This small shaft carries the glass disc of a motor's encoder, 38 x 1 mm with a 13 mm bore, which must be centred to 0.002 mm. Measured from the end of the motor's shaft, it sits in a 1:10 taper 9.25 mm wide at the mouth and 12 mm deep, held by an M5 x 35 screw into a thread 23 mm deep, and carries two bearings of 12 x 5 mm from 4.5 and 15 mm, with a loose spacer between and a 12 mm circlip in front; the disc lies at 23.5 mm and a circuit board with a 14 mm hole at 26 mm. Through a 13 mm hole behind the board, a fitter must be able to turn the shaft to any angle before it is locked, and later free the taper; 20,000 a year.

The disc can only run as true as the bearings' seat, so the journal is ground to 12.005 ±0.004 mm and both inner rings are always tight. Stainless 303 turns cleanly and won't rust beside the optics. Taper and journal are turned in one chucking.

The rear bearing stops on a 14.5 mm shoulder. Behind it a table, 19.5 mm across, carries the disc. The pilot inside the disc is only 12.6 mm, which leaves 0.2 mm all round to push the disc true before its glue sets.

The M5 screw's head seats at 14 mm, so 21 mm of the screw enters the motor's shaft. A slot 2 mm wide in the rear end lets a tubular key turn the shaft in the loose taper. An M10 x 1 thread behind the head takes a forcing screw, which pushes on the slackened M5 screw and draws the taper out. It leaves only 0.9 mm of wall at the grinding run-out.

CAD program (build123d, mm):

```python
"""Encoder shaft."""

from build123d import *

CAST_R = 1.5
CLEARANCE = {2.5: 2.9, 3: 3.4, 4: 4.5, 5: 5.5}
TAP_DRILL = {2.5: 2.05, 3: 2.5, 4: 3.3, 5: 4.2, 6: 5, 10: 9, 16: 14.5}
TAIL_AT = 182
BEARING_FIT = 0.01
TAPER_D = 9.25
TAPER = 0.1
CIRCLIPS = {12: (11.5, 1, 3.3, 1.8, 1.7, 3.4, 3.3)}  # DIN 471
CIRCLIP_PLAY = 0.1
ENCODER_BEARING = (12, 21, 5, 14.9, 2.4)
ENCODER_BEARINGS_AT = (186.5, 197)
ENCODER_HUB_AT = ENCODER_BEARINGS_AT[1] + ENCODER_BEARING[2]
JOURNAL_AT, SHOULDER_D, TABLE_D, TABLE_AT, TAPER_SEATED = 184, 14.5, 19.5, 203.5, 11
RUN_OUT_D, RUN_OUT_W = 11.8, 0.9  # for the wheel that grinds the journal
CENTRAL_SEAT_AT = 196
JACK_THREAD, JACK_DEPTH = 10, 7.5  # an M10 x 1 screw, turned in against the head of the central screw, slackened two turns, forces the taper off
SETTING_SLOT = (2, 1)  # width and depth; a tubular key turns the shaft by it in the loose taper
CODE_DISC_BORE = 13
CODE_DISC_AT = 205.5
CENTRING_ROOM = 0.2  # the disc is pushed true on its table; its bore doesn't locate it
BOARD_AT = 208


def level(z, down=False):
    """The plane square to the shaft at z; a hole drilled from it runs against its normal."""
    return Plane((0, 0, z), x_dir=(1, 0, 0), z_dir=(0, 0, -1 if down else 1))


def section(points, rounded=(), radius=CAST_R):
    """Half section through (radius, z) points, to be revolved about Z; the corners listed by index are rounded."""
    with BuildSketch(Plane.XZ) as half:
        Polygon(*points, align=None)
        if rounded:
            fillet([half.vertices().sort_by_distance(points[k])[0] for k in rounded], radius)
    return half.sketch


def circlip_groove(d, start):
    """Profile points of a DIN 471 groove in a seat of diameter d."""
    groove, thick = CIRCLIPS[round(d)][:2]
    return [(d / 2, start), (groove / 2, start), (groove / 2, start + thick + CIRCLIP_PLAY), (d / 2, start + thick + CIRCLIP_PLAY)]


JOURNAL_D = ENCODER_BEARING[0] + BEARING_FIT / 2
ENCODER_CLIP_AT = ENCODER_BEARINGS_AT[0] - CIRCLIPS[12][1]
DISC_PILOT_D = CODE_DISC_BORE - 2 * CENTRING_ROOM


def from_gauge(*points):
    """In the encoder's shaft z = 0 is the taper's gauge plane, at the end of the motor's shaft."""
    return [(radius, z - TAIL_AT) for radius, z in points]


ENCODER_NOSE = from_gauge(((TAPER_D - TAPER_SEATED * TAPER) / 2, TAIL_AT - TAPER_SEATED), ((TAPER_D + (JOURNAL_AT - TAIL_AT) * TAPER) / 2, JOURNAL_AT),
                          (JOURNAL_D / 2 - 0.3, JOURNAL_AT), (JOURNAL_D / 2, JOURNAL_AT + 0.3))
ENCODER_SHOULDER = from_gauge((SHOULDER_D / 2, ENCODER_HUB_AT), (SHOULDER_D / 2, TABLE_AT), (TABLE_D / 2, TABLE_AT))
ENCODER_PILOT = from_gauge((DISC_PILOT_D / 2, CODE_DISC_AT), (DISC_PILOT_D / 2, BOARD_AT - 0.3), (DISC_PILOT_D / 2 - 0.3, BOARD_AT))

groove = from_gauge(*circlip_groove(JOURNAL_D, ENCODER_CLIP_AT - CIRCLIP_PLAY))
run_out = from_gauge((JOURNAL_D / 2, ENCODER_HUB_AT - RUN_OUT_W), (RUN_OUT_D / 2, ENCODER_HUB_AT - RUN_OUT_W), (RUN_OUT_D / 2, ENCODER_HUB_AT))
with BuildPart() as shaft:
    revolve(section([(0, -TAPER_SEATED), *ENCODER_NOSE, *groove, *run_out, *ENCODER_SHOULDER, *from_gauge((TABLE_D / 2, CODE_DISC_AT)), *ENCODER_PILOT, (0, BOARD_AT - TAIL_AT)]), Axis.Z)
    Hole(CLEARANCE[5] / 2)
    with Locations(level(BOARD_AT - TAIL_AT)):
        CounterBoreHole(TAP_DRILL[JACK_THREAD] / 2, JACK_THREAD / 2, JACK_DEPTH, BOARD_AT - CENTRAL_SEAT_AT)
        Box(TABLE_D, SETTING_SLOT[0], 2 * SETTING_SLOT[1], mode=Mode.SUBTRACT)

result = shaft.part
```
